- Carries 28 magnets round a motor's fixed core and closes their magnetic circuit from behind.
- Positions are depths z in mm from the motor's output face.
- Magnets: evenly spaced, 5.2 wide, z 5.25–15.25, inner faces at radius 25.75 and curved backs at 27.47. Their pitch must come from this part.
- Front: an aluminium cap, 57.96 across, drives the link and ends at z 3. Its spigot, 56.26 across, goes on to z 5.25.
- Rear: the fixed housing has a lip, 55.4 outside, that starts at z 16.5, and a flange at z 18. Nothing may touch, but dust should find no straight way in.
- Outside: stay within 58 diameter.
- Turns at up to 1,700 rpm at rated torque and 2,200 unloaded, and passes on 4 N m.
- Dry indoor air; 1,500 a year.

The ring has to conduct magnetic flux, so it is mild steel, turned from tube and painted against rust. Bore and front seat are cut in one chucking, which keeps the magnets true to the cap.

Twenty-eight broached grooves, 5.26 wide, set the pitch and leave 0.03 of glue on each side of a magnet. Their floors are 55 across in a 54.4 bore. Each groove's side backs up the glue: 4 N m is 4/0.0266/28 = 5.4 N a magnet. With 57.96 outside, flush with the cap, 1.48 of steel is left behind the magnets.

The front seat is 56.2, a press of 0.06 on the cap's spigot, with bonding besides. The rear is opened to the same 56.2 and ends at z 17.5. It overlaps the housing's lip by 1, with gaps of 0.4 round it and 0.5 to the flange, so dust has to turn corners.

The part in CadQuery (millimetres):

```python
"""Rotor ring. Back iron, with a groove for each magnet that sets the pole pitch. One end takes the cap's spigot, the other runs round the base's lip."""

import math
import cadquery as cq

BODY_D = 57.96  # 58 0/-0.05 once coated
ROTOR_L = 17.5
LEAD_IN = 0.3
EDGE_BREAK = 0.2
POLES = 28
MAGNET_W = 5.2
RING_BORE, RING_SEAT_D = 54.4, 56.2
GROOVE_D = 55  # the floors of the magnets' grooves
GLUE_LINE = 0.03
GROOVE_W = MAGNET_W + 2 * GLUE_LINE
CAP_T = 3
RING_SEAT_L = 2.4


def chamfered(corners):
    """A turned contour of (diameter, z); a third number chamfers that corner."""
    points = []
    for k, (d, z, *size) in enumerate(corners):
        if not size:
            points.append((d, z))
            continue
        for other in (corners[k - 1], corners[(k + 1) % len(corners)]):
            share = size[0] / math.hypot((other[0] - d) / 2, other[1] - z)
            points.append((d + (other[0] - d) * share, z + (other[1] - z) * share))
    return points


def half_section(corners):
    """The sketch that a turned piece is revolved from."""
    return cq.Workplane("XZ").polyline([(d / 2, z) for d, z in chamfered(corners)]).close()


front, rear = CAP_T + RING_SEAT_L, ROTOR_L - RING_SEAT_L
ring = half_section([
    (RING_SEAT_D, CAP_T, LEAD_IN), (BODY_D, CAP_T, EDGE_BREAK), (BODY_D, ROTOR_L, EDGE_BREAK), (RING_SEAT_D, ROTOR_L, LEAD_IN),
    (RING_SEAT_D, rear), (RING_BORE, rear), (RING_BORE, front), (RING_SEAT_D, front)]).revolve(360, (0, 0, 0), (0, 1, 0))

grooves = (
    cq.Workplane("XY").workplane(offset=front)
    .polarArray(GROOVE_D / 2, 0, 360, POLES)
    .rect(2, GROOVE_W)
    .extrude(rear - front)
    .intersect(cq.Workplane("XY").workplane(offset=front).circle(GROOVE_D / 2).extrude(rear - front))
)

result = ring.cut(grooves)
```
